Four of these round off the outside of each forearm on a toy robot, and each also ties a middle brick to the brick beside it. Both bricks end in one plane and offer one stud each, 4.8 mm wide and 1.7 mm high, at 4 mm to either side of the joint between them; the space in plan is 16 x 8 mm, with further caps alongside and at the inner end. Toward the arm's middle the cap should come level with a tile whose face is 6.4 mm above that plane, toward the edge it should fall away smoothly with no corner to catch a finger, and at 400,000 a year it must be simple to make.

The cap spans the joint, so its grip on both studs is what ties the bricks. The top is a single arc of 19 mm radius. It peaks at 6.4 mm over the inner stud, level with the tile, and falls to 2.2 mm at the outer edge.

The outer stud sets how low it can go. Under a 1.1 mm roof the hollow still clears that stud's far edge by about 0.3 mm; a noticeably lower edge would touch it.

Walls of 1.5 mm and a 3.24 mm post between the studs pinch them, by 0.02 mm on each side. A cross web, a little over 2 mm thick, joins the post to both long walls.

It is moulded in ABS, for its accurate fit. The cap has no undercut, so the tool parts at the foot and one core forms the inside, without slides.

CAD program (CadQuery, mm):

```python
"""Curved cap."""

import math
import cadquery as cq

PITCH = 8
PLAY = 0.1  # off each side of a piece
CLUTCH = 0.04
DRAFT = 0.6
SLOPE = math.tan(math.radians(DRAFT))
STUD_D = 4.8
WALL, ROOF = 1.5, 1.1
POST_D = PITCH - STUD_D + CLUTCH
STUD_WALL = WALL + CLUTCH / 2

count = 2
centre = (-4, -12.6)
radius = 19

high = centre[1] + radius + 1
length, width = count * PITCH - 2 * PLAY, PITCH - 2 * PLAY
axis = cq.Workplane("XZ", origin=(centre[0], PITCH, centre[1]))

post = cq.Workplane(obj=cq.Solid.makeCone(POST_D / 2, POST_D / 2 + SLOPE * high, high))
rib = (
    cq.Workplane(cq.Plane(origin=(0, 0, high), xDir=(1, 0, 0), normal=(0, 0, -1)))
    .rect(2.4, 2 * PITCH)
    .extrude(high, taper=DRAFT)
)

room = (
    cq.Workplane("XY")
    .rect(length - 2 * STUD_WALL, width - 2 * STUD_WALL)
    .extrude(high, taper=DRAFT)
    .intersect(axis.circle(radius - ROOF).extrude(2 * PITCH))
    .cut(post)
    .cut(rib)
)

result = (
    cq.Workplane("XY")
    .rect(length, width)
    .extrude(high, taper=DRAFT)
    .intersect(axis.circle(radius).extrude(2 * PITCH))
    .cut(room)
)
```
